After a servo stator is wound, every slot holds two coils of different phases side by side. Something must keep them apart on 220 V and also stop loose wire from falling through the slot's mouth into the rotor.

Sizes are radii from the motor's axis, on the slot's middle line. The mouth is 2.8 wide. Behind it lie the slot liner's lips, whose backs are at 31.1 where they are 2.2 from the middle line. The coils start at 32.4 where they are 2.2 from the middle line, with a free lane 2.4 wide between them. The liner's floor is at 43.5.

The stack is 60 long and the coils rise 9.3 beyond it at each end. There, the end insulators leave 4.6 between them at radius 31.1. The part is pushed in from one end, then varnished in place, and runs at about 120 °C. Twelve slots a motor make 240,000 a year.

Both jobs fit one constant section, a T. It is extruded in polyester, which insulates and stands 120 °C, then cut to length.

The blade is 0.8 thick in a 2.4 lane. With 0.8 free on either side it slides past uneven wire, and varnish fills the rest. It reaches to the liner's floor at 43.5, so the phases are parted over the slot's full depth.

The head is 4.4 wide and 0.8 thick. It is wider than the 2.8 mouth, so it can't fall through. It lies between the liner's lips and the coils, where there is about 1.3 of room at its edges, so some 0.5 is left for uneven wire. At 4.4 it also passes between the end insulators.

The length is 72. The 6 mm beyond each end of the stack keep the phases apart where the coils turn over the teeth.

CAD program (CadQuery, mm):

```python
"""Phase separator. A T, pushed down the free lane between the coils after winding: its blade parts the slot's two phases, and its head is the wedge behind the liner's lips."""

import math
import cadquery as cq

DRAFT = 1
SHEET = 0.5
SHEETS = 120
STACK = SHEET * SHEETS
SLOTS = 12
TOOTH_WIDE = 7.5
SLOT_FLOOR = 44
SLOT_MOUTH = 2.8
MOUTH_END = 30.3
SHOE_BACK = 31.3
LINER = 0.5
SEPARATOR, SEPARATOR_PROUD, WEDGE_WIDE = 0.8, 6, 4.4


def slope(height, angle=DRAFT):
    return height * math.tan(math.radians(angle))


HALF_SLOT = 180 / SLOTS


def tooth_flank(reach):
    """Half the slot's width, so far out along the slot's middle."""
    return slope(reach, HALF_SLOT) - TOOTH_WIDE / 2 / math.cos(math.radians(HALF_SLOT))


SEPARATOR_LONG = STACK + 2 * SEPARATOR_PROUD

lean = (SHOE_BACK - MOUTH_END) / (tooth_flank(SHOE_BACK) - SLOT_MOUTH / 2)
wedge = MOUTH_END + lean * (WEDGE_WIDE - SLOT_MOUTH) / 2 + LINER * math.hypot(1, lean)

blade = cq.Workplane("XY", origin=(wedge, 0, 0)).box(
    SLOT_FLOOR - LINER - wedge, SEPARATOR, SEPARATOR_LONG, centered=(False, True, False)
)
separator = (
    cq.Workplane("XY", origin=(wedge, 0, 0))
    .box(SEPARATOR, WEDGE_WIDE, SEPARATOR_LONG, centered=(False, True, False))
    .edges("|Z")
    .fillet(0.2)
    .union(blade)
)

result = separator
```
